A small valve switches a wafer chuck between vacuum and air. This part carries the valve and joins it to its lines.

Datum: the deck's top face, under the valve's middle port. The chuck lies forward.
- Valve: three 1.6 mm ports in a crosswise row, 3.8 apart, on a gasket; two M3 x 20 screws 4.85 ahead of and behind the middle port, reaching 4 below the gasket. Its body is 15 from front to rear.
- Middle port: to the chuck, with a tube arriving from the front. Outer ports: supply on the left, vent filter on the right.
- A pressure sensor, upright and 14 across its corners, reads the chuck's line.
- All fittings have M5 studs 3.5 long, with gaskets.
- The deck has M3 threads 24 forward, 9 to each side.
- Room: 10 to the rear, 14 left without the supply's barb, 20 right including the 5 mm filter, 38 forward including an 8.5 mm barb.
- -80 kPa; no passage under 1.5 mm.
- 300 a year.

Four lines have to meet a valve in little space without leaking. One milled block of aluminium 6061-T6, 36 x 26 x 20, gives flat faces for every gasket and takes the threads directly.

- **Passages.** Each gallery is drilled from the bottom of its own M5 port, so no hole has to be plugged. Those for chuck, supply and vent are 2.5 wide at half height, and 1.6 holes drop to them from the valve's ports. The sensor's 2 mm hole meets the chuck's gallery from above.
- **M5 ports.** They are threaded 5.5 deep, 2 past the stud's tip, so the gasket closes before the stud runs out of thread.
- **Valve screws.** The front one stands right over the chuck's gallery. Its thread is only 4.8 deep, which leaves 1.7 of metal under the drill's point.
- **Layout.** The sensor stands 16 ahead of the valve's middle and clears its body by about 1.5. The block ends 8 behind the middle port and 13 to each side, within the room. Two M3 x 25 screws at its front end reach 5 into the deck.

The model, in OpenSCAD:

```openscad
// Manifold. Origin: under the valve's middle port.

$fn = 96;
eps = 0.01;

pitch = [[3, 0.5], [4, 0.7], [5, 0.8]];
clear_d = [[3, 3.4], [4, 4.5], [5, 5.5]];
drill_point = 118;
run_out = 3;  // pitches drilled past a blind thread
// a blind M5 port's tap and drill: the thread is full past the stud's tip, so its gasket closes
port_thread = 5.5;
port_depth = 7;
feed_d = 2;
manifold_xs = [-28, 8];
manifold_w = 26;
manifold_h = 20;
// 15 mm valve interface
gallery_h = 10;
gallery_d = 2.5;
valve_port_d = 1.6;
valve_ports = 3.8;
valve_screws = 9.7;
manifold_screws = [[-24, -9], [-24, 9]];
pressure_x = -16;
valve_thread = 4.8;

side_gallery_l = manifold_w / 2 - valve_ports + 0.5;

// Holes start at the origin and go down along -z.
module bored(d, depth) {
    translate([0, 0, -depth])
        cylinder(d = d, h = depth + eps);
}

module drilled(d, depth) {
    point = d / 2 / tan(drill_point / 2);
    rotate_extrude()
        polygon([[0, eps], [0, -depth - point], [d / 2, -depth], [d / 2, eps]]);
}

module tapped(size, depth) {
    p = lookup(size, pitch);
    drilled(size - p, depth + run_out * p);
    bored(size, depth);
}

module vacuum_port() {
    drilled(5 - lookup(5, pitch), port_depth);
    bored(5, port_thread);
}

difference() {
    translate([manifold_xs[0], -manifold_w / 2, 0])
        cube([manifold_xs[1] - manifold_xs[0], manifold_w, manifold_h]);

    // chuck
    translate([manifold_xs[0], 0, gallery_h])
        rotate([0, -90, 0]) {
            vacuum_port();
            drilled(gallery_d, 0.5 - manifold_xs[0]);
        }

    // supply and vent
    for (side = [-1, 1])
        translate([0, side * manifold_w / 2, gallery_h])
            rotate([-side * 90, 0, 0]) {
                vacuum_port();
                drilled(gallery_d, side_gallery_l);
            }

    // sensor
    translate([pressure_x, 0, manifold_h]) {
        vacuum_port();
        drilled(feed_d, manifold_h - gallery_h);
    }

    // valve ports
    for (k = [-1, 0, 1])
        translate([0, k * valve_ports, manifold_h])
            drilled(valve_port_d, manifold_h - gallery_h);

    // valve screws
    for (side = [-1, 1])
        translate([side * valve_screws / 2, 0, manifold_h])
            tapped(3, valve_thread);

    // manifold screws
    for (p = manifold_screws)
        translate([p[0], p[1], -eps])
            cylinder(d = lookup(3, clear_d), h = manifold_h + 2 * eps);
}
```
